The rear wheel of a small tracked robot drives a rubber track. Positions are along the axle, outward from the track's centre plane.

- Track: 30 mm wide, its inside running at 28 mm radius. Its 26 inner lugs sit 15.1 mm apart, each 10.6 mm wide, 3.4 mm long and 4.2 mm high. The band is 2 mm thick under the tread.
- Shaft: 5.95 mm diameter with two flats 4.5 mm apart, from -21.7 to its end at -5.9. The end has an M3 thread, 8 mm deep, for an M3 x 8 screw with a 5.6 mm head.
- Gearbox bush: its face is at -22; the wheel keeps the bush from creeping out.
- Classroom parts bolt to the outer face with six M4 screws on a 16 mm circle.

Torque reaches 0.39 N m at stall, with 15 N across the shaft. The track's tension is only 5 N a run, so friction alone won't drive it. We build 40,000 a year.

Friction can't be trusted here, so the wheel pushes the lugs. The rim is 25 mm wide and 56 mm across, with a groove 4.9 mm deep for the 4.2 mm lugs. Four cross ribs in the groove reach 1.4 mm past the lug tips. A quarter turn at the middle of the band is 45.6 mm, close to three lug pitches, so the ribs meet every third lug.

The hub extends 9.2 mm inboard of the rim and stops 0.3 mm from the bush, which holds the bush in. It grips the shaft flats closely over 8 mm. At stall the peak pressure there is about 19 MPa, roughly half of what ABS stands. The bore beyond flares for easy fitting. A 2 mm web takes the M3 screw, whose head sits at the bottom of a well.

Six dished spokes, 2 mm thick, join hub and rim, and the flat middle has the six 4.2 mm holes. Nuts can't hold classroom parts there: behind the spokes the hub is 10.5 mm across and leaves 2.8 mm from each hole's centre, where an M4 nut needs 3.5 mm, and a screw head won't fit either. So each hole has a boss behind the spoke, 8 mm across and 6.5 mm long, for an M4 insert of 5 mm diameter and 6 mm length. The insert is pressed in from behind, up to the spoke, so a tightened screw pulls it against the spoke; a 5 mm press pin clears the hub by 0.4 mm. The boss leaves 1.5 mm of ABS outside the insert, and at least 0.7 mm of mould steel between itself and the window walls. A collar 18 mm across joins the bosses to the hub, as the slivers between them would be too thin for steel. Between the screw's well and the inserts the ABS is up to 3.9 mm thick, so the flat middle may sink slightly there. The wheel is moulded in ABS; the groove is an undercut, so the tool has two slides.

The model, in FreeCAD:

```python
"""Drive wheel. z points outward along the axle from the inner face of the rim, 12.5 mm inboard of the track's centre plane.
TRACK_X, WHEEL_X and SHAFT_X count from the robot's middle."""

import math
import FreeCAD as App
import Part
from FreeCAD import Vector

GRID = 8
HOLE = 4.2  # clearance for M4
DRAFT, ROOT_R = 1, 0.5  # mouldings
WHEEL_R, WHEEL_W, DRIVE_WHEEL_W = 28, 25, 34.2
TRACK_X = 68
WHEEL_X = TRACK_X - WHEEL_W / 2  # inner face of the rims
RIBS, RIB_R, RIB_ROOT, RIB_TIP = 4, 25.2, 2.8, 0.9  # in the wheel's groove: each reaches 1.4 past the lugs' tips and drives every third lug
RIM_BORE_R, RIM_DEPTH, FLANGE_W, GROOVE_R, BARREL_R = 24.5, 4.8, 6.4, 23.1, 21.5
SPOKES, SPOKE_W, SPOKE_Z, SPOKE_T, WINDOW_Z, WINDOW_WALL = 6, 7.4, 17.5, 2, 7, 1.4
HUB_D, DISH_R = 9.6, 11.5  # outside the flat middle the spokes rise to the rim's step
INSERT_D, INSERT_L = 5, 6  # M4
BOSS_D, BOSS_L, COLLAR_D = 8, INSERT_L + 0.5, 18  # behind the spokes: the hub leaves no room for nuts
SPOKE_POCKET, POCKET_R, DIMPLE_D, DIMPLE_R = (1.9, 4.6, 0.6), 22.7, 2.4, 18.5
SHAFT_D = 6
SHAFT_FLATS = 4.5
SHAFT_X = 22.9
SHAFT_L = 39.2
WHEEL_WEB, WHEEL_SEAT = 2, 8  # the flats bear on the ABS with 19 MPa at stall

Z_AXIS = Vector(0, 0, 1)


def slope(degrees):
    return math.tan(math.radians(degrees))


def outline(points, rounded=(), radius=ROOT_R):
    """A polygon of (x, z) points with the corners of these numbers rounded."""
    points = [Vector(x, 0, z) for x, z in points]
    count = len(points)
    starts, ends, edges = list(points), list(points), []
    for k in rounded:
        p = points[k]
        a = (points[k - 1] - p).normalize()
        b = (points[(k + 1) % count] - p).normalize()
        half = a.getAngle(b) / 2
        starts[k] = p + a * (radius / math.tan(half))
        ends[k] = p + b * (radius / math.tan(half))
    for k in range(count):
        if k in rounded:
            p = points[k]
            inward = (starts[k] + ends[k]) * 0.5 - p
            half = math.atan2(radius, (starts[k] - p).Length)
            middle = p + inward.normalize() * (radius / math.sin(half) - radius)
            edges.append(Part.Arc(starts[k], middle, ends[k]).toShape())
        edges.append(Part.makeLine(ends[k], starts[(k + 1) % count]))
    return Part.Face(Part.Wire(edges))


def around(shape, count, start=0):
    """Copies of the shape, evenly spaced about Z."""
    return [shape.rotated(Vector(0, 0, 0), Z_AXIS, start + k * 360 / count) for k in range(count)]


def pillar(d, z0, z1, x=0, draft=DRAFT):
    """A round boss or cored hole that is d across at its tip z1 and widens toward its root z0."""
    height = abs(z1 - z0)
    base, direction = Vector(x, 0, z0), Vector(0, 0, z1 - z0)
    if draft:
        return Part.makeCone(d / 2 + height * slope(draft), d / 2, height, base, direction)
    return Part.makeCylinder(d / 2, height, base, direction)


def turned(profile, rounded=(), seam=0):
    """Revolves (radius, z) points about Z, starting at the angle seam."""
    face = outline(profile, rounded).rotated(Vector(0, 0, 0), Z_AXIS, seam)
    return face.revolve(Vector(0, 0, 0), Z_AXIS, 360)


def window(z, grow=0.0):
    """The opening between two spokes at height z; it narrows toward the back of the wheel."""
    depth = SPOKE_Z - z
    half, outer, nose = SPOKE_W / 2 + 0.14 * depth - grow, BARREL_R - 0.1 - 0.03 * depth + grow, 4.8 - 0.2 * depth + grow
    turn = App.Rotation(Z_AXIS, 180 / SPOKES)
    corner = turn.multVec(Vector(math.sqrt(outer**2 - half**2), -half, z))
    centre = (half + nose) / math.sin(math.pi / SPOKES)
    flank = Vector(centre, 0, z) + turn.multVec(Vector(0, nose, 0))
    other = lambda p: Vector(p.x, -p.y, p.z)
    return Part.Wire([
        Part.makeLine(flank, corner),
        Part.Arc(corner, Vector(outer, 0, z), other(corner)).toShape(),
        Part.makeLine(other(corner), other(flank)),
        Part.Arc(other(flank), Vector(centre - nose, 0, z), flank).toShape(),
    ])


STEP_Z = WHEEL_W - RIM_DEPTH


def behind_spokes(depth, reach):
    """All that lies more than depth behind the dished face of the wheel."""
    face = [(0, SPOKE_Z), (DISH_R, SPOKE_Z), (BARREL_R + 0.2, STEP_Z), (reach, STEP_Z)]
    return turned([*((r, z - depth) for r, z in face), (reach, -reach), (0, -reach)])


def wheel_body():
    """Rim, spokes, bosses and face. z = 0 is the inner face of the rim."""
    w, under = WHEEL_W, SPOKE_Z - SPOKE_T
    # the seam runs through a rib and a window
    body = turned([(RIM_BORE_R + 0.2, 0), (WHEEL_R - 0.5, 0), (WHEEL_R, 0.5), (WHEEL_R, FLANGE_W - 0.2), (GROOVE_R, FLANGE_W + 0.2),
                   (GROOVE_R, w - FLANGE_W - 0.2), (WHEEL_R, w - FLANGE_W + 0.2), (WHEEL_R, w - 0.5), (WHEEL_R - 0.5, w), (BARREL_R + 0.2, w),
                   (BARREL_R + 0.2, STEP_Z), (DISH_R, SPOKE_Z), (0, SPOKE_Z), (0, under), (DISH_R, under),
                   (BARREL_R, STEP_Z - SPOKE_T), (BARREL_R + 0.3, RIM_DEPTH), (RIM_BORE_R, RIM_DEPTH)], (4, 5, 17), 90)
    # the recess in the rim's outer face, its seam under a gusset
    gusset_angle = math.degrees(math.asin((SPOKE_W - 1) / 2 / RIM_BORE_R))
    body = body.cut(turned([(0, w), (0, STEP_Z), (RIM_BORE_R, STEP_Z), (RIM_BORE_R + 0.2, w)], (2,), gusset_angle))

    funnel = Part.makeLoft([window(z, WINDOW_WALL) for z in (WINDOW_Z, STEP_Z)], True, True)
    behind = behind_spokes(0.75 * SPOKE_T, WHEEL_R)
    body = body.fuse([f.common(behind) for f in around(funnel, SPOKES, 180 / SPOKES)])
    opening = Part.makeLoft([window(z) for z in (WINDOW_Z - 0.5, STEP_Z + 0.5)], True, True)
    body = body.cut(around(opening, SPOKES, 180 / SPOKES)).removeSplitter()

    body = body.fuse(pillar(COLLAR_D, SPOKE_Z - SPOKE_T / 2, under - BOSS_L))  # joins the bosses to the hub
    for boss in around(pillar(BOSS_D, SPOKE_Z - SPOKE_T / 2, under - BOSS_L, GRID), SPOKES):
        body = body.fuse(boss)
    body = body.removeSplitter()
    body = body.cut(around(pillar(HOLE, under - BOSS_L, SPOKE_Z, GRID, 0), SPOKES))
    body = body.cut(around(pillar(INSERT_D, under - BOSS_L, under, GRID, 0), SPOKES))  # the inserts are pressed in from behind, up to the spokes

    length, width, depth = SPOKE_POCKET
    pocket = Part.makeBox(length, width, depth, Vector(POCKET_R - length / 2, -width / 2, STEP_Z - depth))
    body = body.cut(around(pocket, SPOKES))
    dimple_z = SPOKE_Z + (STEP_Z - SPOKE_Z) * (DIMPLE_R - DIMPLE_D / 2 - DISH_R) / (BARREL_R - DISH_R) - 0.15
    body = body.cut(around(pillar(DIMPLE_D, dimple_z, STEP_Z, DIMPLE_R, 0), SPOKES // 2))

    gusset = outline([(BARREL_R + 0.3, STEP_Z - 0.1), (RIM_BORE_R + 0.3, STEP_Z - 0.1), (RIM_BORE_R + 0.3, w - 2.3)]).extrude(Vector(0, 1, 0))
    for y in (-(SPOKE_W - 1) / 2, (SPOKE_W - 1) / 2):
        body = body.fuse(around(gusset.translated(Vector(0, y - 0.5, 0)), SPOKES))

    z = FLANGE_W - 0.1
    corners = [(GROOVE_R - 0.3, -RIB_ROOT / 2), (RIB_R, -RIB_TIP / 2), (RIB_R, RIB_TIP / 2), (GROOVE_R - 0.3, RIB_ROOT / 2)]
    points = [Vector(x, y, z) for x, y in corners]
    rib = Part.Face(Part.makePolygon(points + points[:1])).extrude(Vector(0, 0, w - 2 * FLANGE_W + 0.2))
    return body.fuse(around(rib, RIBS)).removeSplitter()


def double_flat(d, flats, z):
    y = flats / 2
    x = math.sqrt((d / 2)**2 - y**2)
    return Part.Wire([
        Part.makeLine(Vector(-x, -y, z), Vector(x, -y, z)),
        Part.Arc(Vector(x, -y, z), Vector(d / 2, 0, z), Vector(x, y, z)).toShape(),
        Part.makeLine(Vector(x, y, z), Vector(-x, y, z)),
        Part.Arc(Vector(-x, y, z), Vector(-d / 2, 0, z), Vector(-x, -y, z)).toShape(),
    ])


end, web = WHEEL_W - DRIVE_WHEEL_W, SHAFT_X + SHAFT_L - WHEEL_X
wheel = wheel_body().fuse(pillar(HUB_D, SPOKE_Z - SPOKE_T, end)).removeSplitter()
seat = double_flat(SHAFT_D + 0.04, SHAFT_FLATS + 0.02, web - WHEEL_SEAT)
wheel = wheel.cut(Part.makeLoft([seat, double_flat(SHAFT_D + 0.24, SHAFT_FLATS + 0.26, end)], True, True))
wheel = wheel.cut(Part.Face(seat).extrude(Vector(0, 0, WHEEL_SEAT)))
wheel = wheel.cut(pillar(SHAFT_D + 0.24, end, end + 0.4, draft=45))
wheel = wheel.cut(pillar(3.3, web, web + WHEEL_WEB))
wheel = wheel.cut(pillar(6, SPOKE_Z, web + WHEEL_WEB))

result = wheel.removeSplitter()
Part.show(result)
```
